Inside a small aircraft servo, parallel 2 mm plates must stand 24.5 mm apart, face to face, and stay in line because gear shafts run between them. Each post works between two 5 mm holes, one in each plate. Three posts hold the main bearing plate, which takes up to 260 N sideways from the output shaft; two more hold a light sensor plate. At the tightest place a gear's tips turn 5.1 mm from the post's centre line. Plates come off for repair. Five posts per servo make 2,000 a year.

These posts set position as well as distance, so screws in clearance holes would not do. Each end has a 4.94 mm spigot that fits the 5 mm plate hole with 0.06 mm of play. It is 1.8 mm long, 0.2 mm short of the plate's thickness, so the screw's head clamps the plate on the shoulder and never bottoms on the spigot.

The body is 8 mm across, which leaves 1.1 mm to the nearest gear. With about 90 N on each of three posts, bending at the ends is about 90 × 24.5 / 2 = 1,100 N mm, or some 22 MPa in the body, so 6061 is ample and saves weight over steel.

Both ends are tapped M3, 9.5 mm deep, on one through-drilled 2.5 mm core. One symmetrical turned part serves all five places and can't be fitted the wrong way round.

The part in CadQuery (millimetres):

```python
"""Pillar."""

import cadquery as cq

M3 = 3
M3_CORE = 2.5
PLAY = 0.06
EDGE = 0.3
PILLAR_D, PILLAR_L, SPIGOT_D, SPIGOT_L, PILLAR_THREAD = 8, 24.5, 5, 1.8, 9.5

top = PILLAR_L + 2 * SPIGOT_L
spigots = (
    cq.Workplane("XY")
    .circle((SPIGOT_D - PLAY) / 2)
    .extrude(top)
    .edges("%CIRCLE")
    .chamfer(EDGE)
)
pillar = (
    cq.Workplane("XY", origin=(0, 0, SPIGOT_L))
    .circle(PILLAR_D / 2)
    .extrude(PILLAR_L)
    .edges("%CIRCLE")
    .chamfer(EDGE)
    .union(spigots)
)
pillar = (
    pillar.faces(">Z").workplane(origin=(0, 0, top)).hole(M3_CORE)
    .faces(">Z").workplane(origin=(0, 0, top)).hole(M3, PILLAR_THREAD)
    .faces("<Z").workplane(origin=(0, 0, 0)).hole(M3, PILLAR_THREAD)
)

result = pillar
```
